- Carries the hinged flap behind an ironworker's flat shear. It must come off together with the flap, from the rear and with a hand tool, whenever the lower blade is changed.
- Datum: the middle of the frame rib's rear edge, which is flat, 19 mm high and 420 long.
- Rib: M6 threads, 12 deep, at 95 to each side.
- Hinges: two, each from 110 to 170 out. Their axis lies 13.4 behind the rib's edge, at mid-height. The fixed halves have webs that reach 7 from the axis toward the rib. Their pins point apart, so the flap can't be slid off.
- Flap: 1.0 kg, hanging from 7 below the axis and swinging outward by 88°.
- Load: the flap's weight and the push of hand-fed bar.
- Scale and dust collect here. 200 a year.

If the hinges sat on the rib itself, the flap could not be taken off for a blade change. A separate bar holds both hinges in line, and two screws free the whole set.

- **Section:** 19.05 × 6.35 mm flat bar. The height matches the rib's edge. The thickness fills the 13.4 mm between edge and axis, less the 7 mm of the hinges' webs.
- **Length:** 340 mm, to the outer ends of both hinges.
- **Holes:** two of 6.6 mm at 95 mm from the middle. A 10 mm screw head there ends 10 mm short of the hinge, and just above the hanging flap, so a key reaches it from the rear.

S235 suits the welded hinges. The bar is sawn to length from stock of the right section and drilled; nothing else needs cutting.

The part in CadQuery (millimetres):

```python
"""Hinge bar, drawn lying: z = 0 is the face on the rib's edge, +z points to the rear and y runs along the bar's height."""

import cadquery as cq

T6 = 6.35
T19 = 19.05
CLEAR = {4: 4.5, 5: 5.5, 6: 6.6, 8: 9, 10: 11, 12: 13.5, 16: 17.5, 20: 22}
HINGE_L = 60
FLAT_HINGE_X = 140
HINGE_BAR_SCREWS_X = (-95, 95)

bar = (
    cq.Workplane("XY")
    .rect(2 * FLAT_HINGE_X + HINGE_L, T19)
    .pushPoints([(x, 0) for x in HINGE_BAR_SCREWS_X])
    .circle(CLEAR[6] / 2)
    .extrude(T6)
)

result = bar
```
